An open shelf in a patio cart has a thin plywood deck glued to a wooden frame, and this member stiffens the deck's front or rear edge, where up to 150 N of baskets may rest at mid-length. It fits between posts 344 mm apart; two bearers, 15 mm thick, run back from it, their ends 35 mm inside the deck's edge and their tops level under the deck, with pilot holes for 4 mm screws at mid-thickness, 154.5 mm to each side of the middle. Each cart has two, so 6,000 a year.

The rail hangs on its two screws, 309 mm apart. Laid flat, a 35 x 15 mm spruce strip sees 150 x 309 / 4 / (35 x 15² / 6) = 9 N/mm², well under the 24 N/mm² of structural timber. At 15 mm it is as thick as the bearers, so the frame is flat above and below and takes little height from the baskets underneath.

The strip is 344 mm long and fills the space between the posts. Its 35 mm width reaches from the deck's edge to the bearers. A 4 x 60 mm screw passes through that width and has 25 mm in the bearer's end grain.

The heads are countersunk in the outer edge, where they remain visible. The piece is sawn from planed strip and bored, and its long edges are eased by 1.5 mm.

The part in FreeCAD (millimetres):

```python
"""Shelf rail."""

import FreeCAD as App
import Part
from FreeCAD import Vector

FRAME_W, POST_T, EASE = 35, 22, 1.5  # 22 x 35 in the body; eased edges
BODY_W, OPENING = 750, 340
DIVIDER_X, END_X = 1.5 * POST_T + OPENING, BODY_W - POST_T / 2
BAY_W = END_X - DIVIDER_X - POST_T
SHELF_RAIL_T = 15
CLEARANCE = {2.5: 2.8, 3: 3.4, 4: 4.5}
SCREW_D = 4


def timber(length, width, thick, ease=EASE):
    """Planed stock about the origin, with its grain along X."""
    stock = Part.makeBox(
        length, width, thick, Vector(-length / 2, -width / 2, -thick / 2)
    )
    along_x = [e for e in stock.Edges if abs(e.tangentAt(e.FirstParameter).x) > 0.99]
    return stock.makeFillet(ease, along_x)


result = timber(BAY_W, FRAME_W, SHELF_RAIL_T)

# Countersunk holes, with the screws' heads on the -Y edge
for x in (-(BAY_W - FRAME_W) / 2, (BAY_W - FRAME_W) / 2):
    start, along = Vector(x, -FRAME_W / 2, 0), Vector(0, 1, 0)
    result = result.cut(
        Part.makeCylinder(CLEARANCE[SCREW_D] / 2, FRAME_W, start, along)
    )
    # A 90 degree countersink is as deep as its radius
    result = result.cut(Part.makeCone(SCREW_D, 0, SCREW_D, start, along))

Part.show(result)
```
